Where a lever swings out of a robot's right hip drive, the outer cover is cut away, and fingers could reach the drive below the lever. This part closes that opening, 50 times a year. From the hip axis and the drive's inner face: an inner pan ends at 8 mm and carries the part; the lever's underside passes at 30.8 mm, and the cover's edge above the lever is at 38.2 mm. The cover's outline is a round end, 41 to 44 mm from the axis along the opening, on a drive that leans 33° back. The opening is as wide as the lever's sweep, 22 mm either side of its middle, from 21° back to 111° forward. The drive's housing inside has a radius of 37.5 mm.

The wall continues the cover's outline, so the hip looks and feels closed from pan to lever. It is 2.2 mm thick, which fits between outline and housing.

It rises 22.4 mm from the pan and stops 0.4 mm under the lever. That gap is too small for a finger and still lets the lever pass. Beside the lever, though, the slot stays open from the wall to the cover's edge, 7.8 mm high. A fingertip can dip into it, and the lever swings to within 2 mm of the slot's ends. This wall can't rise into the lever's way, so the cover needs a pinch warning beside the slot, and hands stay off it while the drive is live. Each end is drawn back 0.6°, about 0.4 mm at this radius, so the outer cover drops over it without catching.

The part is a curved strip with no fixings of its own and is glued to the pan's rim. Printed in PA12 and painted, it matches a curved outline at 50 a year without a forming tool. Keeping it apart from the cover lets the cover lift off over the lever.

The model, in CadQuery:

```python
"""Hip skirt right."""

import math
import cadquery as cq

HIP_SLOPE = 33
HIP_RANGE = (-20, 110)
LEVER_Z = 30.8
LEVER_W = 41
LEVER_PLAY = 0.4
OVERRUN = 1
WALL = 2.2
SEAM_Z = 8
HIP_REAR = -121


def turned(x, y, angle):
    c, s = math.cos(math.radians(angle)), math.sin(math.radians(angle))
    return x * c - y * s, x * s + y * c


def outline(corners, z):
    """A closed wire at height z through rounded corners (x, y, radius)."""
    arcs = []
    for before, here, after in zip(corners[-1:] + corners[:-1], corners, corners[1:] + corners[:1]):
        at, r = cq.Vector(*here[:2]), here[2]
        back, on = (cq.Vector(*before[:2]) - at).normalized(), (cq.Vector(*after[:2]) - at).normalized()
        half = math.acos(max(-1, back.dot(on))) / 2
        reach = r / math.tan(half)
        arcs.append((at + back * reach, at + (back + on).normalized() * (r / math.sin(half) - r), at + on * reach))
    end = arcs[0][0]
    wire = cq.Workplane("XY", origin=(0, 0, z)).moveTo(end.x, end.y)
    for start, middle, following in arcs:
        if (start - end).Length > 1e-6:
            wire = wire.lineTo(start.x, start.y)
        wire = wire.threePointArc((middle.x, middle.y), (following.x, following.y))
        end = following
    return wire.close()


def shifted(corners, by):
    """Corners moved to the left of their way."""
    moved = []
    ways = [(cq.Vector(*b[:2]) - cq.Vector(*a[:2])).normalized() for a, b in zip(corners, corners[1:] + corners[:1])]
    for k, (x, y, r) in enumerate(corners):
        u, v = ways[k - 1], ways[k]
        turn = u.cross(v).z
        step = (v - u) * (by / turn)
        moved.append((x + step.x, y + step.y, max(r - math.copysign(1, turn) * by, 1)))
    return moved


HIP_SKIN = [(*turned(39.2, -41, HIP_SLOPE), 37.5), (*turned(44.5, 58, HIP_SLOPE), 300), (*turned(43.5, 104, HIP_SLOPE), 40), (-33, 170, 27), (HIP_REAR, 172, 9),
            (HIP_REAR, 84, 7), (*turned(-43.5, 108, HIP_SLOPE), 12), (*turned(-44.5, 58, HIP_SLOPE), 300), (*turned(-39.2, -41, HIP_SLOPE), 37.5)]


def sweep_gap(first, last):
    """What the output lever sweeps between two angles from straight down, forward positive."""
    first, last = first - OVERRUN, last + OVERRUN
    side = LEVER_W / 2 + 1.5
    fan = [turned(0, -75, first + (last - first) * k / 6) for k in range(7)]
    return [(0, 0), turned(-side, -20, first), turned(-side, -75, first), *fan[1:-1], turned(side, -75, last), turned(side, -20, last)]


def skirt(skin, first, last):
    """The wall under the lever's gap."""
    gap = cq.Workplane("XY").polyline(sweep_gap(first + 0.6, last - 0.6)).close().extrude(LEVER_Z)
    return (
        outline(skin, SEAM_Z).extrude(LEVER_Z - LEVER_PLAY - SEAM_Z)
        .cut(outline(shifted(skin, WALL), SEAM_Z).extrude(LEVER_Z - SEAM_Z))
        .intersect(gap)
    )


result = skirt(HIP_SKIN, *HIP_RANGE)
```
